- 20,000 a year, two in each tabletop robot.
- Each holds a wheel's gear motor down in its cradle on the robot's base.
- Datum: the wheel's axle, with z up. The gearbox is round, 20 mm across and 18 mm long. The cradle supports it from below, up to 1 mm under the axle.
- Two bosses stand 14.5 mm before and behind the axle, with tops 1.8 mm above it, cored for 2.2 mm thread-forming screws.
- The wheel's middle is 17 mm outboard of the clamp's middle. The cradle's inner rib is 6 mm inboard of it.
- Worst load: all the robot's weight, 25 N, upward on one wheel.
- The motor's flats take the drive torque elsewhere.

The wheel pushes up outboard of the clamp, and the cradle's inner rib is the pivot. So 25 N at the wheel becomes 25 x 23 / 6 = 96 N at the clamp, or 48 N on each screw.

A saddle with a 20 mm bore and a 2 mm wall lies over the gearbox, 10 mm wide. Its two lugs are 2 mm thick and start 2 mm above the axle. The bosses end 0.2 mm lower, so the screws close on the gearbox before the lugs touch down, and it cannot rattle.

At the lug's root, 3.2 mm from the screw, the bending stress is 48 x 3.2 / (10 x 2² / 6), about 23 MPa from the wheel's load. Glass-filled nylon carries that and creeps less under a lasting screw load than the unfilled grade. Hard tightening loads the lug more, because the gap below it is open: a screw that pulls 200 N makes 200 x 3.2 / (10 x 2² / 6) = 96 MPa, close to the 110 MPa or so at which the moist material breaks. So the screwdriver's torque must be set by trial on the first mouldings: each screw has to hold its 48 N, with the gap still open and no crack at the lug's root. The saddle is open below and its end faces are drafted, so a plain two-part mould makes it.

The model, in FreeCAD:

```python
"""Motor clamp. A saddle over the gearbox, about the axle."""

import math
import FreeCAD as App
import Part
from FreeCAD import Vector

DRAFT = 0.7
PLATE = 2
SMALL = dict(d=2.2, length=6.5, pilot=1.7, clear=2.6, boss=4.4, well=4.7)
WHEEL_D = 42
MOTOR_D = 20
CLAMP_PITCH = 29
CLAMP_W = 10


def tan(degrees):
    return math.tan(math.radians(degrees))


def rib(xs, ys, zs, draft=DRAFT):
    """A block within three ranges that grows by the draft along +Z."""
    (x0, x1), (y0, y1) = xs, ys
    wires = []
    for z, grow in zip(zs, (0, (zs[1] - zs[0]) * tan(draft))):
        corners = [
            Vector(x0 - grow, y0 - grow, z),
            Vector(x1 + grow, y0 - grow, z),
            Vector(x1 + grow, y1 + grow, z),
            Vector(x0 - grow, y1 + grow, z),
        ]
        wires.append(Part.makePolygon(corners + corners[:1]))
    return Part.makeLoft(wires, True, True)


def span(size, middle=0):
    return middle - size / 2, middle + size / 2


AXLE_Z = WHEEL_D / 2
CLAMP_Z = AXLE_Z + 2

# Saddle profile, across the axle
inner = MOTOR_D / 2
outer = inner + PLATE
bottom = CLAMP_Z - AXLE_Z
top = bottom + PLATE
end_y = (CLAMP_PITCH + 6) / 2
inner_y = math.sqrt(inner**2 - bottom**2)
outer_y = math.sqrt(outer**2 - top**2)
start_x = -CLAMP_W / 2 - 1


def point(y, z):
    return Vector(start_x, y, z)


right = Part.makePolygon([point(inner_y, bottom), point(end_y, bottom), point(end_y, top), point(outer_y, top)])
left = Part.makePolygon([point(-outer_y, top), point(-end_y, top), point(-end_y, bottom), point(-inner_y, bottom)])
bore = Part.Arc(point(-inner_y, bottom), point(0, inner), point(inner_y, bottom)).toShape()
back = Part.Arc(point(outer_y, top), point(0, outer), point(-outer_y, top)).toShape()
profile = Part.Wire([bore] + right.Edges + [back] + left.Edges)

# The drafted block trims the saddle to its width
clamp = Part.Face(profile).extrude(Vector(CLAMP_W + 2, 0, 0))
clamp = clamp.common(rib(span(CLAMP_W), (-20, 20), (bottom, 14), draft=-DRAFT))

for y in span(CLAMP_PITCH):
    clamp = clamp.cut(Part.makeCylinder(SMALL["clear"] / 2, 20, Vector(0, y, -10)))

result = clamp.removeSplitter()
Part.show(result)
```
